- Output gear of a slow joint in a home robot, used at both arms and at the head's tilt: 6,000 a year.
- Heights count from the outer face of a 2 mm steel plate; mm.
- It meshes at 45 centres with a steel pinion of 30 teeth, module 1, 20°, teeth from 4 to 12, and must turn at half the pinion's speed.
- Shaft: 12 across, with a flat 4.6 from its centre.
- At an arm, the gear bears through a 20.5 hole in the plate on a bearing's inner ring, 17.9 across, at −2. A spring washer, 12.3 × 17.5, presses on its other end at 12.5.
- At the tilt it sits the other way up: the end that faced the washer rests on a 17.5 shaft collar at 3.5, with the teeth at the same height.
- Torque up to 2.1 N m, when a clutch ahead of it slips. 90°/s, no lubrication service, quiet.

Half speed at 45 mm centres fixes 60 teeth of module 1. At 2.1 N m the teeth carry 2.1/0.03 = 70 N. Over 8 mm of width that is about 21 MPa at the root, which acetal takes. Acetal also runs quietly and dry against a steel pinion, and at this volume the teeth are moulded to shape.

The tooth band is centred at 8 mm, so turning the gear over about that plane lands it at the same height. One part then serves both mountings.

The hub is 17.6 mm across. It passes the plate's hole and touches only the bearing's inner ring. It runs from −2 to 12.5 mm, so the shaft's parts clamp hub against ring and leave the teeth free.

A 2.5 mm web joins hub and rim, with recesses on both sides, so that no thick section shrinks unevenly and pulls the teeth out of round.

The D-shaped bore keys the gear without a separate part. It is straight for its first 8 mm and then opens slightly, so the core can draw.

The model, in FreeCAD:

```python
"""Joint gear. Keyed by its shaft's flat. At a shoulder its hub reaches through the plate to the bearing's inner ring."""

import math
import FreeCAD as App
import Part
from FreeCAD import Vector

SHEET = 2
MODULE = 1
WHEEL_TEETH = 60
BACKLASH = 0.25
TEETH_FROM, TEETH_TO, WEB_FROM, WEB_TO = 4, 12, 7, 9.5
SHAFT_D = 12
SHAFT_FLAT = 4.6
GEAR_HUB_D, GEAR_TOP = 17.6, 12.5
Z = Vector(0, 0, 1)


def polar(r, angle, z=0):
    return Vector(r * math.cos(math.radians(angle)), r * math.sin(math.radians(angle)), z)


def slope(angle):
    return math.tan(math.radians(angle))


def rod(at, way, d, length, draft):
    """A round solid, d across at its start; with draft it widens along its way."""
    return Part.makeCone(d / 2, d / 2 + length * slope(draft), length, at, way)


def moulded_bore(d, flat, end, seat, mouth):
    """A bore that is straight from its end to the seat's height, and opens with draft from there to its mouth."""
    sections = []
    for z, more in ((end, 0), (seat, 0), (mouth, abs(mouth - seat) * slope(0.6))):
        radius, x = d / 2 + more, -flat - more
        y = math.sqrt(radius**2 - x**2)
        start, finish = Vector(x, -y, z), Vector(x, y, z)
        arc = Part.Arc(start, Vector(radius, 0, z), finish).toShape()
        sections.append(Part.Wire([arc, Part.makeLine(finish, start)]))
    return Part.makeLoft(sections, True, True)


def involute(teeth, z):
    """A spur gear's outline, 20 degrees, with a tooth on +X."""
    pitch = MODULE * teeth / 2
    base, root, tip = pitch * math.cos(math.radians(20)), pitch - 1.25 * MODULE, pitch + MODULE

    def half(r):
        roll = math.acos(min(base / r, 1))
        return math.degrees((math.pi * MODULE / 2 - BACKLASH / 2) / (2 * pitch) + slope(20) - math.radians(20) - math.tan(roll) + roll)

    edges = []
    for k in range(teeth):
        at, after = k * 360 / teeth, (k + 1) * 360 / teeth
        rising, falling = ([polar(r, at + s * half(r), z) for r in (root, pitch - 0.1, tip)] for s in (-1, 1))
        edges += [
            Part.Arc(*rising).toShape(),
            Part.makeLine(rising[-1], falling[-1]),
            Part.Arc(*falling[::-1]).toShape(),
            Part.makeLine(falling[0], polar(root, after - half(root), z)),
        ]
    return Part.Face(Part.Wire(edges))


def gear_blank(teeth):
    return involute(teeth, TEETH_FROM).extrude(Z * (TEETH_TO - TEETH_FROM))


RIM_D = MODULE * WHEEL_TEETH - 7  # inside a moulded gear's rim

r = GEAR_HUB_D / 2
gear = gear_blank(WHEEL_TEETH)
gear = gear.cut(rod(Vector(0, 0, WEB_TO), Z, RIM_D, 5, 2))
gear = gear.cut(rod(Vector(0, 0, WEB_FROM), -Z, RIM_D, 5, 2))
gear = gear.multiFuse([
    Part.makeCone(r, r + 0.1, WEB_FROM + SHEET, Vector(0, 0, -SHEET)),
    Part.makeCone(r + 0.1, r, GEAR_TOP - WEB_FROM, Vector(0, 0, WEB_FROM)),
]).removeSplitter()
gear = gear.cut(moulded_bore(SHAFT_D + 0.08, SHAFT_FLAT + 0.04, -SHEET, 6, GEAR_TOP))

result = gear
Part.show(result)
```
